The leg's beam ends above the ankle, and this part joins the two. Datum: ankle pitch axis at the inside of the leg; x outward, y rearward, z up, mm.

The beam's face is at x 34, y 6 to 40, from z 53 up. It has M5 threads at y 14 and 32, z 60 and 84, and 6 mm pins at y 23, z 59 and 85.

The pitch gear, 70 across, stands with its foot at x 26: M3 screws on a 64 circle, 56 pilot. Its input shaft runs in a 22 by 6 bearing that must float. The motor, 46 across, has a 25 pilot and six M3 threads on a 34 circle, of which four are used. It lies at y −18.5, z 68.9 and needs 1.5 of belt adjustment either way. Pulleys and shafts need 12 behind the wall; the cover's inside is at x 3.

A rubber stop, 17 by 32, rests at z 91. The cover's M3 screws come at (y ±17, z −19) and (±33, 38). Torque peaks at 107 Nm. Twenty a year.

The ankle's torque has to pass into the beam through a small joint. The two pins are 26 mm apart, so 107 Nm puts 4.1 kN on each, or 146 MPa in a 6 mm pin. They can take it without help from the screws. Both holes are round and reamed in one set-up. The arm is milled from 7075 and anodised.

The wall lies between x 16 and 26. That leaves 13 mm to the cover for the 12 mm of pulley and shaft. An 8 mm pad bridges the step from the wall to the beam, and the screw heads are sunk in the wall's back.

Gear and motor share this one wall, so their spacing is milled in. The motor's pilot and screws sit in slots with 1.5 mm of travel each way. The input bearing's bore is 0.02 mm over size, with 0.6 mm of room endways.

The top edge is flat at z 91, where wall and pad together give the rubber stop 18 mm to rest on.

CAD program (OpenSCAD, mm):

```openscad
// Ankle arm. The leg's lower end: it carries the ankle pitch gear and its motor, and the slide's lower stop.

$fn = 96;
eps = 0.01;

LEAD_IN = 0.4;
FLOAT = 0.02;  // a bearing's seat is this much over its outer ring where the ring slides (G6)

PLATE = 10;  // every wall that carries a motor or a gear
PILOT_D = 25;
MOTOR_CIRCLE = 34;
BELT_PITCH = 3;
SMALL_TEETH = 20;
LARGE_TEETH = 40;
TAKE_UP = 1.5;  // a motor shifts this far each way in the slots of its wall: inward to take its belt, outward to tension it
MOTOR_SPOTS = [for (angle = [60, 120, 240, 300]) polar(MOTOR_CIRCLE / 2, angle)];  // from the belt's line: a key reaches them beside the belt
MOTOR_RECESS = 3.2;  // deep
MOTOR_RECESS_R = 3.25;  // round each screw

// The gear's case and the bearing behind it
CASE_CIRCLE = 64;
CASE_SCREWS = 12;
SPIGOT_D = CASE_CIRCLE - 8;
RECESS = 2;  // for the case's pilot
FLOAT_ROOM = 0.6;
BEARING_D = 22;  // 6900
BEARING_W = 6;
HEAD = 30;  // where the output encoder's read head sits

BELT = 78;  // teeth
TOWARD = 105;  // where the motor lies

// Screws and pins
M3 = 3;
M3_CLEARANCE = 3.4;
M5_CLEARANCE = 5.5;
M5_COUNTERBORE = 9;
M5_HEAD_DEPTH = 5.2;
PIN_D = 6;

BEAM_X = 34;
BEAM_Y = [6, 40];
BEAM_Z = 53;
RAIL_Z = 101;
STOP_H = 10;
ARM_X = 26;
ARM_R = 36;
ARM_TOP = 93;
ARM_JOINT_Z = 72;
CORNER_R = 3;

free = (BELT - (SMALL_TEETH + LARGE_TEETH) / 2) * BELT_PITCH;
step = (LARGE_TEETH - SMALL_TEETH) * BELT_PITCH / 2 / PI;
centres = (free + sqrt(free * free - 8 * step * step)) / 4;
motor = polar(centres, TOWARD);

top = RAIL_Z - STOP_H;
lobe = ARM_TOP - motor[1];
beam_mid = (BEAM_Y[0] + BEAM_Y[1]) / 2;
pad = BEAM_X - ARM_X;

ARM_BOLTS = [for (a = [-1, 1], b = [-1, 1]) [beam_mid + a * 9, ARM_JOINT_Z + b * 12]];
ARM_PINS = [for (z = [-13, 13]) [beam_mid, ARM_JOINT_Z + z]];  // they alone can take the ankle's peak torque
CUFF_BOLTS = [[-17, -19], [-33, 38], [17, -19], [33, 38]];

function polar(r, angle) = [r * cos(angle), r * sin(angle)];

module rounded(w, h, r) {
    hull()
        for (x = [-1, 1], y = [-1, 1])
            translate([x * (w / 2 - r), y * (h / 2 - r)]) circle(r);
}

module slot(d) {
    hull()
        for (x = [-TAKE_UP, TAKE_UP])
            translate([x, 0]) circle(d = d);
}

module holes(spots, d, from, to) {
    translate([0, 0, from])
        linear_extrude(to - from)
            for (p = spots) translate(p) circle(d = d);
}

module pad_outline() {
    translate([beam_mid, (top + BEAM_Z) / 2])
        rounded(BEAM_Y[1] - BEAM_Y[0], top - BEAM_Z, CORNER_R);
}

module plate_outline() {
    // the lobe runs into the top edge with a fillet
    offset(r = -7) offset(delta = 7) {
        translate(motor) circle(lobe);
        translate([-20, BEAM_Z + 3]) square([beam_mid + 20, top - BEAM_Z - 3]);
    }
    pad_outline();
    hull() {
        circle(ARM_R);
        translate([BEAM_Y[1] - CORNER_R, BEAM_Z + 3]) circle(CORNER_R);
        translate(motor) circle(lobe);
    }
}

// The case's pilot, the floating bearing and the lip behind it
module gear_seat() {
    spigot = SPIGOT_D / 2;
    ring = (BEARING_D + FLOAT) / 2;
    lip = (BEARING_D - 3) / 2;
    floor_z = -RECESS - BEARING_W - FLOAT_ROOM;
    rotate_extrude()
        polygon([
            [0, -PLATE - eps], [lip, -PLATE - eps], [lip, floor_z],
            [ring, floor_z], [ring, -RECESS - LEAD_IN], [ring + LEAD_IN, -RECESS],
            [spigot, -RECESS], [spigot, -LEAD_IN], [spigot + LEAD_IN, 0],
            [spigot + LEAD_IN, eps], [0, eps]
        ]);
    // The read head lies over one hole
    holes([for (k = [1 : CASE_SCREWS - 1]) polar(CASE_CIRCLE / 2, HEAD + 360 * k / CASE_SCREWS)],
          M3, -PLATE - eps, eps);
}

// Slots along the belt's line for the pilot and the screws, whose heads lie in one recess.
module motor_seat() {
    pilot = PILOT_D / 2 + 0.05;
    spot = MOTOR_SPOTS[0];
    translate([0, 0, -PLATE - eps])
        linear_extrude(PLATE + 2 * eps) {
            slot(2 * pilot);
            for (p = MOTOR_SPOTS) translate(p) slot(M3_CLEARANCE);
        }
    for (x = [-TAKE_UP, TAKE_UP])
        translate([x, 0, -LEAD_IN - eps])
            cylinder(h = LEAD_IN + 2 * eps, r1 = pilot - eps, r2 = pilot + LEAD_IN + eps);
    translate([0, 0, -PLATE - eps])
        linear_extrude(MOTOR_RECESS + eps)
            rounded(2 * (spot[0] + TAKE_UP + MOTOR_RECESS_R), 2 * (spot[1] + MOTOR_RECESS_R), MOTOR_RECESS_R);
}

// Drawn on the wall's gear side: x to the front, y up, z toward the gear
module ankle_arm() {
    difference() {
        union() {
            translate([0, 0, -PLATE]) linear_extrude(PLATE) plate_outline();
            translate([0, 0, -1]) linear_extrude(pad + 1) pad_outline();
        }
        gear_seat();
        translate(motor) rotate(TOWARD) motor_seat();
        holes(ARM_BOLTS, M5_CLEARANCE, -PLATE - eps, pad + eps);
        holes(ARM_BOLTS, M5_COUNTERBORE, -PLATE - eps, -PLATE + M5_HEAD_DEPTH);
        holes(ARM_PINS, PIN_D, -PLATE - eps, pad + eps);
        holes(CUFF_BOLTS, M3, -PLATE - eps, eps);
    }
}

translate([ARM_X, 0, 0]) rotate([90, 0, 90]) ankle_arm();
```
